We need the torso-side half of a toy robot's round left shoulder, which carries the arm and turns by hand.

Datum: the shoulder axis at the seam with the outer half. w runs toward the torso, y to the rear, z up.

- Torso: flank at w = 14.5 mm, with a 9.15 bore from there to 18.2.
- Click wheel: w = 18.4 to 23.4, with a hexagonal socket 5.6 across flats and 3 deep, one corner of which stands 18° above the y axis. A 2.3 x 8 screw, its head at 23.4, holds it.
- Upper arm: neck of 9.6, on the seam, entering at z = -13.5. The underside of its flange is at -11.1, and a 1 mm O-ring under it needs a gap of 0.8.
- Cap: spigot of 12, entering at z = 12.
- Outer half: screw boss at (y, z) = (7.9, -3), holes of 2.15 at (-6.3, -3) and (2.6, 6.5).

The wheel clicks at 50 mN m; a child may pull with 90 N. Make 100,000 a year.

This half is both cover and axle, so I mould the two as one piece in ABS. Everything lies along w, and a two-plate mould without slides makes it.

The shell is 1.6 mm thick. Its floor ends at z = -11.9, which gives the O-ring its 0.8 mm. Half-round openings of 9.8 and 12.1 mm take the arm's neck and the cap's spigot.

The stub is 9 mm across where it runs in the torso, and ends at w = 18.4. There the wheel sits against its shoulder, 0.2 mm clear of the torso's bore. A hexagon of 5.5 across flats, 3 long, turns the wheel, so the screw only holds it on. The 1.9 mm pilot hole gives that screw about 4 mm of full thread against a pull.

The stub's root is cored from inside to 6.6 mm, which leaves walls near 2 mm there and less sink. Round the pilot hole the stub stays about 3.5 mm thick, so it can still sink a little where it runs. Two 2 mm pins locate the outer half, and one sunk screw closes the shoulder.

The part in FreeCAD (millimetres):

```python
"""Left shoulder inner. The torso lies toward -X, so w is -X."""

import math
import FreeCAD as App
import Part
from FreeCAD import Vector

WALL = 1.6
DRAFT, SKIN_DRAFT, SEAT_DRAFT = 1, 2.2, 0.6
PLAY = 0.2  # between mouldings that run on each other
SCREW_LONG = 8
PILOT_D, CLEAR_D, WELL_D, TUBE_D, SCREW_SEAT = 1.9, 2.6, 4.8, 6.8, 1.5
DOWEL_D, DOWEL_LONG = 2, 2.6
LIFTS = {"left": 18, "right": 7}
ROUND_POD = [(-13.5, 10, 11, 10), (-9, 12.3, 13.2, 12.8), (-3, 13.8, 16, 13.8), (3, 13.8, 18.2, 13.8),
             (7, 12.5, 15.2, 13.1), (10, 10.6, 11.6, 11.4), (12, 9.2, 9.5, 9.6)]  # z, half depth, out, in
POD_FLOOR, POD_TOP, POD_FACE = -13.5, 12, 13.9
POD_LINE_Z = 5.2
POD_SCREW, POD_DOWELS = (7.9, -3), [(-6.3, -3), (2.6, 6.5)]
STUB_D, STUB_END, STUB_HEX, STUB_HEX_LONG = 9, 18.4, 5.5, 3
DETENT_T = 5
CAP_SPIGOT_D = 12
SWIVEL_R = 4.8
FULLNESS = 0.6  # of the pod's section: 0.55 an ellipse, 1 nearly square
PULL = Vector(-1, 0, 0)


def tan(angle):
    return math.tan(math.radians(angle))


def polar(r, angle):
    return r * math.cos(math.radians(angle)), r * math.sin(math.radians(angle))


def spot(u, v, w=0):
    return Vector(-w, u, v)


def rect(u0, u1, v0, v1):
    return [(u0, v0), (u1, v0), (u1, v1), (u0, v1)]


def outline(points, w=0):
    """A polygon at height w."""
    corners = [spot(u, v, w) for u, v in points]
    return Part.makePolygon(corners + corners[:1])


def hexagon(across_flats, turn=0):
    return [polar(across_flats / math.sqrt(3), turn + 60 * k) for k in range(6)]


def peg(at, d, w0, w1, draft=DRAFT):
    """A pin, boss or hole of diameter d at w0, drafted toward w1."""
    if not draft:
        return Part.makeCylinder(d / 2, w1 - w0, spot(*at, w0), PULL)
    return Part.makeCone(d / 2, d / 2 - (w1 - w0) * tan(draft), w1 - w0, spot(*at, w0), PULL)


def rod(d, v0, v1):
    """A round hole that lies in the parting plane. Its ends are coned for draft."""
    r, lean = d / 2, d / 2 * tan(SKIN_DRAFT)
    low = Part.makeCone(0, r, lean, spot(0, v0))
    middle = Part.makeCylinder(r, v1 - v0 - 2 * lean, spot(0, v0 + lean))
    high = Part.makeCone(r, 0, lean, spot(0, v1 - lean))
    return low.multiFuse([middle, high])


def arch(v, u0, u1, high, tilt):
    """Half a section, from u0 over the crown to u1."""
    middle, flank, edges = (u0 + u1) / 2, FULLNESS * high, []
    for u, way in ((u0, 1), (u1, -1)):
        knee = u + way * flank * tan(SKIN_DRAFT)
        poles = [(u, 0), (knee, flank), (middle + FULLNESS * (knee - middle), high), (middle, high)][::way]
        curve = Part.BezierCurve()
        curve.setPoles([spot(p, v + w * tan(tilt), w) for p, w in poles])
        edges.append(curve.toShape())
    edges.append(Part.LineSegment(spot(u1, v), spot(u0, v)).toShape())
    return Part.Wire(edges)


def faired(rows, count):
    """Rows at even steps, on curves that pass through the given ones and never overshoot them."""
    steps = [math.hypot(b[0] - a[0], max(abs(q - p) for p, q in zip(a[1:4], b[1:4]))) for a, b in zip(rows, rows[1:])]
    rates = [[(q - p) / h for p, q in zip(a, b)] for a, b, h in zip(rows, rows[1:], steps)]
    slopes = [rates[0], *([2 * p * q / (p + q) if p * q > 0 else 0 for p, q in zip(a, b)] for a, b in zip(rates, rates[1:])), rates[-1]]
    out = []
    for i in range(count):
        s, k = i * sum(steps) / (count - 1), 0
        while k < len(steps) - 1 and s > steps[k]:
            s, k = s - steps[k], k + 1
        t, h = s / steps[k], steps[k]
        out.append([(1 + 2 * t) * (1 - t) ** 2 * a + t * (1 - t) ** 2 * h * p + t * t * (3 - 2 * t) * b + t * t * (t - 1) * h * q
                    for a, b, p, q in zip(rows[k], rows[k + 1], slopes[k], slopes[k + 1])])
    return out


def walled(rows, wall):
    """The rows of the room that a wall leaves inside."""
    fine = faired(rows, 400)
    low, high = rows[0][0] + wall, rows[-1][0] - wall
    out = []
    for row in faired([r for r in fine if low <= r[0] <= high], 13):
        v = low if not out else high if len(out) == 12 else row[0]
        near = [(r, math.sqrt(wall ** 2 - (r[0] - row[0]) ** 2)) for r in fine if abs(r[0] - row[0]) <= wall]
        out.append([v, max(r[1] + t for r, t in near), min(r[2] - t for r, t in near), min(r[3] - t for r, t in near)])
    return out


def half(rows, wall=0, tilts=(1, -1)):
    """Half a sculpted body, lofted through rows (v, u0, u1, height); its flat ends lean by tilts. With wall: the room inside it."""
    rows = walled(rows, wall) if wall else faired(rows, 13)
    share = [(r[0] - rows[0][0]) / (rows[-1][0] - rows[0][0]) for r in rows]
    sections = [arch(*r, tilts[0] + (tilts[1] - tilts[0]) * s) for r, s in zip(rows, share)]
    return Part.makeLoft(sections, True, False, False, 8)


def line_cutter(u0, u1, v0, v1, w0=-1, w1=40):
    """A rectangle drawn from w0 to w1, where it is larger by the draft."""
    lean = (w1 - w0) * tan(DRAFT)
    return Part.makeLoft([outline(rect(u0, u1, v0, v1), w0),
                          outline(rect(u0 - lean, u1 + lean, v0 - lean, v1 + lean), w1)], True, True)


def dowel(at):
    pin = Part.makeCylinder(DOWEL_D / 2, DOWEL_LONG, spot(*at), Vector(1, 0, 0))
    return pin.makeFillet(0.4, [e for e in pin.Edges if e.BoundBox.XMin > DOWEL_LONG - 0.1])


def shoulder_stub(arm):
    """The stub that runs in the torso, with the hexagon for the detent wheel."""
    collar = Part.makeCone(5.3, 5.2, POD_FACE - 8, spot(0, 0, 8), PULL)
    journal = Part.makeCone(STUB_D / 2 + 0.02, STUB_D / 2 - 0.03, STUB_END - POD_FACE, spot(0, 0, POD_FACE), PULL)
    drive = Part.Face(outline(hexagon(STUB_HEX, LIFTS[arm]), STUB_END)).extrude(PULL * STUB_HEX_LONG)
    return collar.multiFuse([journal, drive])


def round_pod():
    return [(z, -y, y, inner) for z, y, out, inner in ROUND_POD]


def left_shoulder_skin():
    rows = round_pod()
    skin = half(rows)
    floor = half(rows, 0.35)
    v0, v1 = POD_LINE_Z - 0.3, POD_LINE_Z + 0.3
    skin = skin.cut([line_cutter(u0, u1, v0, v1).cut(floor) for u0, u1 in ((9.5, 15), (-15, -9.5))])
    skin = skin.fuse(shoulder_stub("left")).removeSplitter()
    end = STUB_END + STUB_HEX_LONG
    skin = skin.cut([peg((0, 0), PILOT_D, STUB_END + DETENT_T - SCREW_LONG - 0.7, end, 0),
                     peg(POD_SCREW, WELL_D, SCREW_SEAT, 30, -SEAT_DRAFT)])
    return skin.multiFuse([dowel(at) for at in POD_DOWELS]).removeSplitter()


def left_shoulder_room():
    room = half(round_pod(), WALL)
    room = room.multiFuse([rod(CAP_SPIGOT_D + 0.1, POD_TOP - 3, POD_TOP + 1),
                           rod(2 * SWIVEL_R + PLAY, POD_FLOOR - 1, POD_FLOOR + 3),
                           peg((0, 0), 6.6, 6, POD_FACE - 1.1)])
    tube = peg(POD_SCREW, TUBE_D, -1, 30, -SEAT_DRAFT)
    posts = [peg(at, DOWEL_D + 0.8, -1, 30, -SEAT_DRAFT) for at in POD_DOWELS]
    room = room.cut([tube, *posts])
    return room.fuse(peg(POD_SCREW, CLEAR_D, 0, SCREW_SEAT + 1, 0)).removeSplitter()


skin = left_shoulder_skin()
room = left_shoulder_room()

result = skin.cut(room).removeSplitter()
Part.show(result)
```
